The rolling camera head of a pipe crawler, 1.2 kg centred about 128 mm out, hangs on this fixed housing, which plugs into the beam; allow three times its weight for knocks, and 1 bar of water. With z forward from the beam's front face, it enters a 50 mm socket, 56 mm deep, whose mouth is 51 mm wide for 6.5 mm, with a 3.1 mm notch at the top and M3 countersunk screws from both sides at z −4. It holds two 20 x 32 x 7 bearings at z 1 and 26, a spacer between them, a 32 mm circlip and a 25 x 35 x 7 seal from z 37; a turning disc follows at z 45. From behind comes a 46 mm motor plate at z −13, on three M2.5 screws at 20 mm radius, with a 10 mm pinion 16.5 mm below the axis and a 25 mm gear on it; 200 are made yearly.

Bearings, seal, plate and socket all share one axis, so this is a turned piece, in 6061, anodised. The front bearing carries 35 x 123.5 / 25 = 173 N in a knock, which is light, and the seats decide the shape.

Both bearing seats open forward. A 2 mm shoulder stops the rear bearing, and the circlip's groove closes the stack. Ahead of it the bore steps up to 35 mm for the seal, with 7 mm of wall. The body ends at z 44, 1 mm short of the turning disc.

The spigot has two diameters. Its O-ring sits on the 50 mm part and passes the socket's screw holes and notch in the wider mouth without touching them. A 3 mm pin for the notch lets the head go in one way only.

At the rear a 1.5 mm rim centres the motor plate, which sets the gears' distance. A milled pocket of 11.5 mm makes room for the pinion.

The part in OpenSCAD (millimetres):

```openscad
// Neck. z runs forward from the beam's front face, y up and x to the crawler's left, so down faces the rear here and rear faces up.

$fn = 192;
eps = 0.01;

SIDES = [1, -1];
LEAD_IN = 0.4;
FIT = 0.04;  // a sliding fit's clearance, off the shaft
TIGHT = 0.02;  // what a pressed seat lacks
GROOVE = [2, 1.15];  // 1.5 mm O-ring cord: width and depth of its groove

SOCKET_D = 50;
SOCKET_MOUTH = [51, 6.5];  // the screws' holes and the key's notch open into a wider mouth, which the O-ring passes untouched
NECK_KEY = 3;
NECK_KEY_Z = -3;
NECK_KEY_FLOOR = 20;
NECK_D = 53;
NECK_L = 44;
SPIGOT_L = 13;
NECK_SCREW_Z = -4;
ROLL_BEARING_Z = 1;  // 6804 bearings
ROLL_CLIP_Z = 33;
ROLL_SEAL_Z = 37;
FINE_MODULE = 0.5;
PINION_TEETH = 18;
ROLL_TEETH = 48;
ROLL_MOTOR_AT = FINE_MODULE * (PINION_TEETH + ROLL_TEETH) / 2;
ROLL_PLATE_D = 46;
PLATE_RECESS = 1.5;
PINION_ROOM = [11.5, 10];  // diameter, depth

C = LEAD_IN;
SPIGOT_R = (SOCKET_D - FIT) / 2;
STEP_R = (SOCKET_MOUTH[0] - FIT) / 2;
SPIGOT_END = -SPIGOT_L - PLATE_RECESS;
NECK_GROOVE_Z = -11;
NECK_GROOVE_R = SOCKET_D / 2 - GROOVE[1];

// half section: radius, z
NECK = [
    [16, -SPIGOT_L],
    [ROLL_PLATE_D / 2, -SPIGOT_L],
    [ROLL_PLATE_D / 2, SPIGOT_END + C],
    [ROLL_PLATE_D / 2 + C, SPIGOT_END],
    [SPIGOT_R - C, SPIGOT_END],
    [SPIGOT_R, SPIGOT_END + 0.8],
    [SPIGOT_R, NECK_GROOVE_Z],
    [NECK_GROOVE_R, NECK_GROOVE_Z],
    [NECK_GROOVE_R, NECK_GROOVE_Z + GROOVE[0]],
    [SPIGOT_R, NECK_GROOVE_Z + GROOVE[0]],
    [SPIGOT_R, -SOCKET_MOUTH[1]],
    [STEP_R, 0.5 - SOCKET_MOUTH[1]],
    [STEP_R, 0],
    [NECK_D / 2, 0],
    [NECK_D / 2, 4],
    [24.5, 5.5],
    [24.5, NECK_L - 1],
    [23.5, NECK_L],
    [17.9, NECK_L],
    [17.5, NECK_L - 1],
    [17.5, ROLL_SEAL_Z - 0.5],
    [16.4, ROLL_SEAL_Z - 0.5],
    [16, ROLL_SEAL_Z - 0.9],
    [16, ROLL_CLIP_Z + 1.3],
    [16.85, ROLL_CLIP_Z + 1.3],
    [16.85, ROLL_CLIP_Z],
    [16, ROLL_CLIP_Z],
    [16, ROLL_BEARING_Z],
    [14.8, ROLL_BEARING_Z],
    [14.8, ROLL_BEARING_Z - 2],
    [16, ROLL_BEARING_Z - 2]
];

// A hole down from the origin: the thread at its major diameter with the tap drill's depth beyond.
module tap(d, pitch, depth) {
    translate([0, 0, -depth])
        cylinder(h = depth + eps, d = d);
    translate([0, 0, -depth - 1.6 * pitch])
        cylinder(h = depth + 1.6 * pitch + eps, d = d - pitch);
}

// The key's seat, up from its floor, with the drill's point under the key.
module key_seat() {
    r = (NECK_KEY - TIGHT) / 2;
    top = SOCKET_MOUTH[0] / 2 - NECK_KEY_FLOOR + eps;
    rotate_extrude()
        polygon([[0, -0.8], [0.1, -0.8], [NECK_KEY / 2 - 0.1, 0], [r, 0], [r, top], [0, top]]);
}

difference() {
    rotate_extrude()
        polygon(NECK);

    // room for the pinion
    translate([0, -ROLL_MOTOR_AT, -SPIGOT_L - eps])
        cylinder(h = PINION_ROOM[1] + eps, d = PINION_ROOM[0]);

    // the roll plate's screws, M2.5
    for (k = [0 : 2])
        rotate([0, 0, 90 + 120 * k])
            translate([20, 0, -SPIGOT_L])
                rotate([180, 0, 0])
                    tap(2.5, 0.45, 6);

    translate([0, NECK_KEY_FLOOR, NECK_KEY_Z])
        rotate([-90, 0, 0])
            key_seat();

    // the neck's screws, M3
    for (s = SIDES)
        translate([s * SOCKET_MOUTH[0] / 2, 0, NECK_SCREW_Z])
            rotate([0, s * 90, 0])
                tap(3, 0.5, 5.3);
}
```
